- Carries the cord drive of a large rotor, out beyond the rim of the ring in which it turns.
- Datum: the ring's centre; u runs out along the arm, v across it.
- Ring: four M8 threads at radius 1230 mm, at -9°, -4°, 1° and 5.5°. Nothing may reach inside radius 1200 at v = 0.
- Gearbox on top at u 1400, v 0: spigot 60 mm, four M6 threads on a 70 mm circle, 3.5 kg with its motor.
- Guide idler at u 1335, v -165, on an M10 screw.
- Tension idler near u 1720, v -200, on an M10 screw. It must move at least 100 mm each way along u, drawn by a rod from the outer end.
- Cord: 320 N in all on the tension idler at rest, and up to 500 N at peak drive, 50 mm below the arm.
- Folded stiffeners and an earth lead take M5 screws.
- Limit: u 1900. One a year.

Everything mounts on one plane, so the arm is one plate of 8 mm 6061-T6, cut by laser and drilled. One cut places gearbox, idlers and ring screws to each other, which keeps the cord in line.

The root is an arc of radius 1205 mm, and the plate runs out to u 1860. It is 375 mm wide at the root and 318 mm at the tip, enough to hold both the gearbox at v 0 and the idlers on the far side.

The tension idler's slot is 11 mm wide, and its screw can travel from u 1598 to 1838: 122 mm inward for threading a slack cord and 118 mm outward for drawing it tight. Two holes at the tip take the rod's anchor.

The gearbox hole is 60.5 mm, so the spigot drops in easily. The cord pulls 54 mm below the plate's middle, and its 500 × 0.054 = 27 N m would flex a bare plate, hence two rows of four holes for the stiffeners. There is also a four-sided window near the tip.

CAD program (OpenSCAD, mm):

```openscad
// Sample arm. x is u and y is v; z = 0 is the plate's underside, 50 mm above the ring's centre, and the gearbox stands on the +z face.

$fn = 96;

CLEAR_5 = 5.5;
CLEAR_6 = 6.6;
CLEAR_8 = 9;
CLEAR_10 = 11;
BOLT_R = 1230;
ARM_T = 8;
ARM_ROOT = 1205;
ARM_TIP = 1860;
IDLER = [1720, -200];
WEB = 580;
WEB_PITCH = 170;
ARM_BOLTS = [-9, -4, 1, 5.5];  // degrees from the arm's axis
ARM_NEAR = [145, 88];  // the near edge at the root and at the tip
ARM_FAR = -230;  // the far edge at the root
ARM_WINDOW = [[-50, -45], [-170, -74], [-315, -45], [-150, 35]];  // from the tip
MOTOR_U = 1400;
GUIDE_AT = [1335, -165];
TENSION_SLOT = 240;
TENSION_SLOT_END = 22;
EARTH_AT = [1275, -205];  // on the sample arm
WEB_START = 1256;
WEB_V = 80;
WEB_SLANT = 3.5;
WEB_SCREW_X = 8;
ANCHOR_SCREW = [15, 22.5];
PILOT_PLAY = 0.5;
PILOT = 60;
GEARBOX_CIRCLE = 70;
CORNER_R = 6;
ROOT_STEPS = 72;
eps = 0.01;

function polar(r, a) = [r * cos(a), r * sin(a)];

module round_corners(r) {
    offset(r = r) offset(delta = -r) children();
}

module outline() {
    near = asin(ARM_NEAR[0] / ARM_ROOT);
    far = asin(ARM_FAR / ARM_ROOT);
    root = [for (i = [0:ROOT_STEPS]) polar(ARM_ROOT, near + (far - near) * i / ROOT_STEPS)];
    round_corners(CORNER_R)
        polygon(concat([[ARM_TIP, ARM_FAR], [ARM_TIP, ARM_NEAR[1]]], root));
}

module window() {
    round_corners(CORNER_R)
        translate([ARM_TIP, 0]) polygon(ARM_WINDOW);
}

module tension_slot() {
    hull()
        for (u = [0, TENSION_SLOT])
            translate([ARM_TIP - TENSION_SLOT_END - u, IDLER[1]]) circle(d = CLEAR_10);
}

// the gearbox's flange puts them close to its spigot; they hold by friction, 3 kN against 0.4
module gearbox_screws() {
    for (k = [0:3])
        translate([MOTOR_U, 0]) translate(polar(GEARBOX_CIRCLE / 2, 45 + 90 * k)) circle(d = CLEAR_6);
}

module web_holes() {
    for (k = [0:3])
        translate([WEB_SCREW_X, WEB_PITCH * (k - 1.5)]) circle(d = CLEAR_5);
}

module web_bolts() {
    middle = WEB_START + WEB / 2;
    translate([middle, WEB_V]) rotate(90 - WEB_SLANT) web_holes();
    translate([middle, -WEB_V]) rotate(-90) web_holes();
}

module anchor_bolts() {
    for (s = [1, -1])
        translate([ARM_TIP - ANCHOR_SCREW[0], IDLER[1] + s * ANCHOR_SCREW[1]]) circle(d = CLEAR_5);
}

module arm_holes() {
    gearbox_screws();
    web_bolts();
    anchor_bolts();
    translate(EARTH_AT) circle(d = CLEAR_5);
}

difference() {
    linear_extrude(ARM_T) outline();
    translate([0, 0, -eps]) linear_extrude(ARM_T + 2 * eps) {
        window();
        translate([MOTOR_U, 0]) circle(d = PILOT + PILOT_PLAY);
        translate(GUIDE_AT) circle(d = CLEAR_10);
        tension_slot();
        for (a = ARM_BOLTS)
            translate(polar(BOLT_R, a)) circle(d = CLEAR_8);
        arm_holes();
    }
}
```
